Tipping this part by thumb sets a wearable chair to a low or a high seat. Sizes in mm from its 4 mm pivot pin: x forward, z up the strut.

- Sleeve: round cradle, radius 7.05, under and before the pin; cheeks 22.4 apart at the pin, each with a 2.3 high ridge above the pin; a ledge at z −6 behind, made by its rim and a back guide that ends at x −33.9, with the open bore before it; a front wall leaning forward 8°.
- Low seat, tipped back: the seat arm's two walls, 14.7 apart and 22.4 over all, land on it from (−29.3, 27.3) to (−15.5, 36.2) with 3.4 kN.
- High seat, tipped 14° forward: a tooth between those walls lands from (−28.8, 50.8) to (−19.9, 55.4) with 3.1 kN.
- Both loads double as the wearer sits down. The arm, hinged at (5.5, 60), tips 3° further under the seated load, 5.5° at the peak.
- Two 7 mm sprung pins sit in it, 23 from the pivot, 7° behind z when tipped back.
- The pivot pin must not carry the seat load. 60,000 a year.

Both loads should reach the cradle as pure compression. The part is a rocker with one strut from shoulder and nose down to a round foot of 7 mm radius. The pin's bore is 4.8 mm, so the cradle carries and the pin only retains.

Three widths follow from the neighbours: the shoulder is 22 mm, guided by the cheeks; the column is 17.4 mm, to pass the ridges; the nose is 13 mm, to enter between the arm's walls.

The arm tips as it is loaded, so flat faces would carry on their rear edges. Shoulder and nose are crowned, falling away by 1° and then 6°, which keeps the contact near their middles under the seated load. At the peak the arm tips 5.5°, which is 0.5° past a second slope of 5° and would put the load on their rear edges. With 6° it still bears on the curve, 5.6 mm behind the shoulder's middle and 3.1 mm behind the nose's. The nose's crown radius is 90 mm: 120 mm would take up 5.2 mm of the land before its middle, where only 4.4 mm are free. The nose's land is undercut by 3°, so the load draws it in.

It is injection moulded in PA6-GF30, and the mould's halves part on a 2.6 mm web. A solid strut would sink and void, so 2 mm slots along the load part it into ribs. The base rests on the ledge.

The part in FreeCAD (millimetres):

```python
"""Angle stop."""

import math

import FreeCAD as App
import Part
from FreeCAD import Vector

LEAN = 15  # of the strut, forward
DRAFT = 0.6  # of the mouldings
CORE_DRAFT = 0.5  # of deep cores
KNEE = (24, 460)  # the arm's hinge; like SHOULDER and STOP in the strut's frame, whose origin is on the floor. HEEL_FROM and LAND_FROM are measured from this hinge, x along the seat pad
FRONT_LEAN = 8
SHOULDER = (-17, 394)  # the rim, where the round back ends and the cheeks rise
STOP = (18.5, 400)  # in the strut's frame
STOP_FOOT_R, STOP_SWING = 7, 14
STOP_HALF, COLUMN_HALF, NOSE_HALF = 11, 8.7, 6.5  # the cheeks guide the shoulder, and their ridges the column
STOP_WEB, STOP_BACK, STOP_BACK_R, COLUMN_H = 2.6, -40.3, 2.5, 30
STOP_POCKETS = [  # behind and before the strut that runs from nose and shoulder to the foot
    [(-37, -2.7, 2), (-25, -2.7, 3), (-6.6, 0.2, 1.2), (-27.2, 24, 20), (-37, 40.5, 0.8)],
    [(-0.6, 6.4, 1), (3.4, 5.6, 1), (1.6, 16.8, 1), (-8.2, 17, 1)]]
STOP_SLOTS = [((-33.8, 42), (-25.4, 31.1)), ((-22.6, 26.6), (-6, 5.2)), ((-18, 29.8), (-11.2, 19.2))]  # they part that strut into ribs along the load, and end under the bearing faces
STOP_SLOT_W = 2
NOSE_LEAD, NOSE_ROOT = 0.7, 3  # chamfers that lead the nose between the arm's walls; the radius between nose and shoulder
CROWN_FRONT, CROWN_REAR = 1, 6  # shoulder and nose fall away rearward by these angles, so that the arm bears near their middle as it tips under the seated load, and still on their curve at the peak
SHOULDER_CROWN_R, NOSE_CROWN_R = 160, 90  # between those two slopes
STOP_BASE, STOP_TOE = -33, 1.2  # its flat base rests on the sleeve's rim and back guide as far as here, and flares so far behind its back
STOP_SKIRT = -14  # it hangs into the sleeve before that guide, and closes the gap when tipped
STOP_PIN_BORE = 4.8
HIGH_SEAT = 30  # the arm stands so much higher on the nose
DETENT_R = 23
DETENT_D = 7
DETENT_PLAY = 0.15
PAD_PITCH = 4  # nose down
HEEL_FROM, HEEL_L, HEEL_SLOPE = (-40.4, -25.5), 16.5, 22  # the face that bears on the stop's shoulder, square to the line to the stop's foot
LAND_FROM, LAND_L, LAND_HOOK = (-29.4, -19.9), 10, 3  # the land that bears on the stop's nose; it is undercut by this angle, so that the load draws the nose in


def polar(radius, angle, centre=(0, 0)):
    return (centre[0] + radius * math.cos(math.radians(angle)), centre[1] + radius * math.sin(math.radians(angle)))


def turned(point, angle, origin=(0, 0)):
    """A point of a side view, turned counterclockwise, then moved to origin."""
    return polar(math.hypot(*point), math.degrees(math.atan2(point[1], point[0])) + angle, origin)


def from_to(a, b):
    return (b[0] - a[0], b[1] - a[1])


def crossing(a, heading_a, b, heading_b):
    """Where two lines of a side view meet."""
    return polar(turned(from_to(a, b), -heading_b)[1] / math.sin(math.radians(heading_a - heading_b)), heading_a, a)


def at(point, y=0):
    """A point of a side view, in space."""
    return Vector(point[0], y, point[1])


def tangents(arcs):
    """The straights that join arcs (x, y, radius; counterclockwise if positive, 0 for a point): start, end and heading of each."""
    out = []
    for (x0, y0, r0), (x1, y1, r1) in zip(arcs, arcs[1:]):
        heading = math.degrees(math.atan2(y1 - y0, x1 - x0) - math.asin((r1 - r0) / math.hypot(x1 - x0, y1 - y0)))
        out.append((polar(r0, heading - 90, (x0, y0)), polar(r1, heading - 90, (x1, y1)), heading))
    return out


def wrap(before, after, radius):
    """The angle through which an arc turns from one heading to the next."""
    return (after - before) % 360 if radius > 0 else -((before - after) % 360)


def round_arcs(arcs, y=0, grow=0):
    """The closed outline that runs round these arcs and points, at y, offset outward by grow; points stay sharp."""
    lines = tangents([(x, z, r + grow) for x, z, r in [*arcs, arcs[0]]])
    bends = []
    for (x, z, r), (_, came, before), (start, _, after) in zip(arcs, lines[-1:] + lines, lines):
        if r:
            middle = polar(r + grow, before - 90 + wrap(before, after, r) / 2, (x, z))
            bends.append((came, middle, start))
        else:
            corner = crossing(came, before, start, after)
            bends.append((corner, None, corner))
    edges = []
    for (came, middle, start), following in zip(bends, bends[1:] + bends[:1]):
        if middle:
            edges.append(Part.Arc(at(came, y), at(middle, y), at(start, y)).toShape())
        edges.append(Part.LineSegment(at(start, y), at(following[0], y)).toShape())
    return Part.Wire(edges)


def rounded(corners):
    """The arcs and points of a counterclockwise polygon; a corner with a third number has that radius."""
    arcs = []
    for previous, corner, following in zip(corners[-1:] + corners[:-1], corners, corners[1:] + corners[:1]):
        if len(corner) == 3:
            run, leave = from_to(previous, corner), from_to(corner, following)
            before = math.degrees(math.atan2(run[1], run[0]))
            after = math.degrees(math.atan2(leave[1], leave[0]))
            turn = (after - before + 180) % 360 - 180
            r = math.copysign(corner[2], turn)
            arcs.append((*polar(r / math.cos(math.radians(turn / 2)), before + turn / 2 + 90, corner), r))
        else:
            arcs.append((*corner, 0))
    return arcs


def moulded(arcs, half):
    """A body that reaches half its width to each side of the middle plane, with draft."""
    inset = -half * math.tan(math.radians(DRAFT))
    return Part.makeLoft([round_arcs(arcs, -half, inset), round_arcs(arcs), round_arcs(arcs, half, inset)], True, True)


ARM_TO_STRUT = LEAN - PAD_PITCH
HEEL = (HEEL_FROM, polar(HEEL_L, HEEL_SLOPE, HEEL_FROM))
PERCH = turned(from_to(KNEE, STOP), HIGH_SEAT - ARM_TO_STRUT)  # the stop's pin, as the arm sees it from the high seat
REACH = from_to(PERCH, LAND_FROM)
LAND_SLOPE = math.degrees(math.atan2(REACH[1], REACH[0]) - LAND_L / 2 / math.hypot(*REACH)) + LAND_HOOK - 90
NOSE = turned(REACH, ARM_TO_STRUT - HIGH_SEAT + STOP_SWING)  # the rear end of the nose's land, in the stop's frame
NOSE_SLOPE = LAND_SLOPE + ARM_TO_STRUT - HIGH_SEAT + STOP_SWING
DETENT_AT = polar(DETENT_R, 90 + STOP_SWING / 2)  # in the stop's frame; the ridges stand straight above its pin


def make_angle_stop():
    """A rocker. Tipped back, its shoulder takes the arm's heel; tipped forward, the land on its nose takes the arm's tooth. Both loads run straight to its foot."""
    knee, base = from_to(STOP, KNEE), SHOULDER[1] - STOP[1]
    front, slope = turned(HEEL[1], ARM_TO_STRUT, knee), HEEL_SLOPE + ARM_TO_STRUT + CROWN_FRONT
    crest = polar(-HEEL_L / 2, slope, front)
    rear = polar(-HEEL_L / 2 - 1.5, HEEL_SLOPE + ARM_TO_STRUT + CROWN_REAR, crest)
    face = polar(COLUMN_H, 90 - FRONT_LEAN + STOP_SWING, polar(STOP_FOOT_R, STOP_SWING - FRONT_LEAN))  # it meets the front wall when tipped
    tip = polar(LAND_L + 0.3, NOSE_SLOPE, NOSE)
    nose_crest = polar(-LAND_L / 2, NOSE_SLOPE + CROWN_FRONT, tip)
    nose_rear = crossing(nose_crest, NOSE_SLOPE + CROWN_REAR, (STOP_BACK, 0), 90)
    root = crossing(tip, NOSE_SLOPE - LAND_HOOK + 90, front, slope)
    skirt = polar(-STOP_BASE, 180 + math.degrees(math.asin(STOP_SKIRT / STOP_BASE)))

    # the narrow part: nose, back, base and skirt
    stop = moulded(rounded([(*root, NOSE_ROOT), (*tip, 0.6), (*nose_crest, NOSE_CROWN_R), nose_rear, (STOP_BACK, base + 8), (STOP_BACK - STOP_TOE, base), (STOP_BASE, base), skirt, (skirt[0] + 3, skirt[1]),
                            (STOP_BASE + STOP_WEB + 1, base, 1), (-24, base), (-5, -2.2), (-2, 3), (-11, 24), polar(-0.5, slope, front)]), NOSE_HALF)
    stop = stop.makeFillet(STOP_BACK_R, [e for e in stop.Edges if e.BoundBox.XMax < STOP_BACK + 0.2 and e.Length > 7 and abs(e.CenterOfMass.y) > NOSE_HALF - 0.1])
    along = at(polar(LAND_L + 3, NOSE_SLOPE + CROWN_FRONT))
    up = at(polar(2 * NOSE_LEAD, NOSE_SLOPE + CROWN_FRONT + 90))
    across = Vector(0, NOSE_LEAD, 0)
    for side in (-1, 1):
        middle = at(nose_crest, side * NOSE_HALF) - along
        lead = Part.makePolygon([middle + across, middle + up, middle - across, middle - up, middle + across])
        stop = stop.cut(Part.Face(lead).extrude(along * 2))

    # foot and column
    column = moulded([(0, 0, STOP_FOOT_R), (*face, 0), (-4.6, face[1] - 0.6, 0), (-9.2, 26.4, 0), (*polar(-0.5, slope, front), 0), (-28, 26.5, 0), (-7.2, 1.6, 0)], COLUMN_HALF)
    # the shoulder, behind the cheeks' ridges
    shoulder = moulded(rounded([(-5.6, 8.7), (-9.6, 23.6), front, (*crest, SHOULDER_CROWN_R), rear, (-10, 3)]), STOP_HALF)
    stop = stop.fuse(column).fuse(shoulder).removeSplitter()

    pockets = [rounded(pocket) for pocket in STOP_POCKETS]
    pockets += [[(*end, STOP_SLOT_W / 2) for end in slot] for slot in STOP_SLOTS]
    flare = STOP_HALF * math.tan(math.radians(1))
    depth = STOP_HALF + 1
    for side in (-1, 1):  # pockets down to the web, and the bores for pin and detent
        for pocket in pockets:
            floor = round_arcs(pocket, side * STOP_WEB / 2)
            mouth = round_arcs(pocket, side * (STOP_WEB / 2 + STOP_HALF), flare)
            stop = stop.cut(Part.makeLoft([floor, mouth], True, True))
        for centre, radius in (((0, 0), STOP_PIN_BORE / 2), (DETENT_AT, (DETENT_D + DETENT_PLAY) / 2)):
            stop = stop.cut(Part.makeCone(radius, radius + depth * math.tan(math.radians(CORE_DRAFT)), depth, at(centre), Vector(0, side, 0)))
    return stop


result = make_angle_stop()
Part.show(result)
```
